A robot's lift stands on upright ball screws. This part holds the only bearings of one belt-driven screw, at its lower end. Heights are from its seat in the base plate.

- Seat: a round recess, 56.1 mm across and 1 deep. Four M6 screws come up through the base on a 44 mm circle.
- Bearings: an angular contact pair, 35 mm outside, 22 high, top face at 55. The outer rings must be clamped; their inner faces start at 29 mm.
- A cap, 4.8 mm thick, lies on top, with four M4 holes on a 43 mm circle.
- The screw's end hangs down to 2.5, with a 25 mm lock nut between 5.5 and 10.5 that is tightened with a slotted socket before mounting.
- Load: 6 kN down and 2.5 kN up.
- The screw must stand square and on its centre.
- 600 a year.

Everything is round about one axis, so I turn it from thick aluminium tube, 57.15 mm outside and 28.6 mm inside. The tube's own bore leaves the shoulder under the bearings. 6 kN on about 237 mm² there is 25 MPa, which 6061-T6 carries easily.

The extruded outside is not accurate enough to locate anything. A spigot of 56 mm is turned on the foot, and it centres the block in the recess.

The bearing seat is 35 mm across and 21.7 deep. The block ends at 54.7, so the rings stand 0.3 mm proud and the cap clamps them. Below, the bore opens to 33 mm for 14 mm of height, room for the socket on the lock nut.

The wall takes four M6 threads 13 deep in the foot and four M4 threads 9 deep on top.

CAD program (build123d, mm):

```python
"""Screw block."""

import math
from collections import namedtuple
from build123d import *

BEARING_TOP = 55
CAP_PCD = 43
BOSS_H = BEARING_TOP - 0.3  # the outer rings stand proud, so that the cap clamps them
BEARING_D = 35
BEARING_W = 11
TUBE_D = 57.15
TUBE_BORE = 28.575
TUBE_PCD = 44
SPIGOT_D, SPIGOT_L = 56, 2  # turned on the foot, it centres the block in the base's recess
NUT_ROOM = (33, 14)
UP, DOWN = (0, 0, 1), (0, 0, -1)
LOW = (Align.CENTER, Align.CENTER, Align.MIN)
PITCH = {3: 0.5, 4: 0.7, 5: 0.8, 6: 1, 8: 1.25, 10: 1.5}
Bore = namedtuple("Bore", "at along d depth kind sink")


def tapped(size, spots, depth, along=DOWN):
    return [Bore(tuple(at), tuple(along), size, depth, "tap", 0) for at in spots]


def bore(holes, blind=False):
    """Cuts the holes into the part that is being built. A blind thread has four pitches of core hole and the drill's point below it."""
    cutters = []
    for h in holes:
        r, mouth = h.d / 2, Plane(h.at, z_dir=h.along)
        cutter = Solid.make_cylinder(r, h.depth + 0.5, mouth.offset(-0.5))
        if h.sink:
            cutter += Solid.make_cone(h.sink / 2, r, h.sink / 2 - r, mouth)
        if blind:
            core, run = (r - PITCH[h.d] / 2, 4 * PITCH[h.d]) if h.kind == "tap" else (r - 0.1, 0.5)
            cutter += Solid.make_cylinder(core, run, mouth.offset(h.depth)) + Solid.make_cone(core, 0, 0.6 * core, mouth.offset(h.depth + run))
        cutters.append(cutter)
    add(cutters, mode=Mode.SUBTRACT)


def polar(r, angle, z=0):
    return (r * math.cos(math.radians(angle)), r * math.sin(math.radians(angle)), z)


def circle(pcd, count, z=0, start=0):
    return [polar(pcd / 2, start + 360 * k / count, z) for k in range(count)]


def level(z, spots):
    return [(at[0], at[1], z) for at in spots]


def outline(corners):
    """A face through (u, v) or (u, v, radius)."""
    with BuildSketch() as face:
        with BuildLine():
            Polyline(*[c[:2] for c in corners], close=True)
        make_face()
        for u, v, *radius in corners:
            if radius:
                fillet(face.vertices().sort_by_distance((u, v, 0))[0], radius[0])
    flat = face.sketch.face()
    return flat if flat.normal_at().Z > 0 else -flat


def turned(profile):
    """The solid of a half section of (radius, z) about z."""
    with BuildPart() as part:
        with BuildSketch(Plane.XZ):
            add(outline(profile))
        revolve(axis=Axis.Z)
    return part.part


TUBE_SCREWS = circle(TUBE_PCD, 4, start=45)
CAP_SCREWS = circle(CAP_PCD, 4, start=45)
BEARING_Z = BEARING_TOP - 2 * BEARING_W
CASE_THREADS = tapped(4, level(BOSS_H, CAP_SCREWS), 9)


def seated_tube(length, seat_d, seat_l, spigot=False):
    """Half section of the thick tube with a bored seat at its top."""
    r, b, s, p = TUBE_D / 2, TUBE_BORE / 2, seat_d / 2, SPIGOT_D / 2
    foot = [(p - 0.5, 0), (p, 0.5), (p, SPIGOT_L), (r, SPIGOT_L + r - p)] if spigot else [(r - 0.5, 0), (r, 0.5)]
    return [(b, 0), *foot, (r, length - 0.5), (r - 0.5, length), (s + 0.8, length), (s, length - 0.8), (s, length - seat_l), (b, length - seat_l)]


BLOCK_PROFILE = seated_tube(BOSS_H, BEARING_D, BOSS_H - BEARING_Z, spigot=True)
TUBE_FOOT_THREADS = tapped(6, TUBE_SCREWS, 13, UP)
BLOCK_THREADS = TUBE_FOOT_THREADS + CASE_THREADS

with BuildPart() as housing:
    add(turned(BLOCK_PROFILE))
    Cylinder(NUT_ROOM[0] / 2, NUT_ROOM[1], align=LOW, mode=Mode.SUBTRACT)
    bore(BLOCK_THREADS, blind=True)

result = housing.part
```
